Background: the outer end of a flat spiral spring in a dial indicator has to be fixed to a brass plate 2 mm thick. The plate's front face is the datum for heights.

What the fixing must do:
- Sit in a plain 2.0 mm hole through the plate, 11.2 mm from the axis of a gear wheel, and not pass the plate's rear face.
- Receive the spring's straight end, 0.1 mm thick and 1.2 mm wide, standing on edge from 0.4 to 1.6 mm above the plate. It drops in from the front and is then soldered.
- Stay clear of the wheel, whose teeth reach 8.93 mm from its axis, so that a soldering iron gets in.
- Stay under a dial 2.7 mm above the plate.
- Hold a pull of about 0.1 N without letting the end turn.

Make 10,000 a year.

Solder and a simple turned shape point to brass, C360. Head and slit are cut on the end of the bar, then the spigot is turned and the piece parted off.

The spigot is 2.03 mm across, a 0.03 mm press in the 2.0 mm hole, and 2 mm long, so it ends flush with the plate's rear. A 0.15 mm chamfer starts it.

A 4 mm head gives the spring 4 mm of soldered length, which keeps its end from turning. It also leaves 0.27 mm to the wheel's teeth: 11.2 − 2 − 8.93. The head stands 1.7 mm high, 1 mm under the dial.

The slit runs right across the head and is open to the front, so the spring's end simply drops in. Its floor lies 0.4 mm above the plate and sets the spring's height; the upper edge then sits 0.1 mm below the head's top. The slit is 0.4 mm wide, one saw cut, and solder fills what the 0.1 mm band leaves.

The model, in OpenSCAD:

```openscad
// Hairspring stud.

$fn = 96;

GRIP = 0.03;
LEAD = 0.15; // lead-in chamfer
PLATE_T = 2;
PLATE_Z = 14.8;
PLATE_TOP = PLATE_Z + PLATE_T;
COUNTER_WHEEL_Z = 18.8;
HAIR_W = 1.2;
HAIR_Z = (PLATE_TOP + COUNTER_WHEEL_Z - HAIR_W) / 2;
STUD_D = 4;
STUD_L = 1.7;
STUD_SPIGOT_D = 2;
SLIT_W = 0.4;
eps = 0.01;

module spigot() {
    r = (STUD_SPIGOT_D + GRIP) / 2;
    rotate_extrude()
        polygon([
            [0, -PLATE_T],
            [r - LEAD, -PLATE_T],
            [r, -PLATE_T + LEAD],
            [r, eps],
            [0, eps]
        ]);
}

module head() {
    cylinder(d = STUD_D, h = STUD_L);
}

// the spring's tail drops into this slit
module slit() {
    translate([-STUD_D, -SLIT_W / 2, HAIR_Z - PLATE_TOP])
        cube([2 * STUD_D, SLIT_W, STUD_L]);
}

difference() {
    union() {
        head();
        spigot();
    }
    slit();
}
```
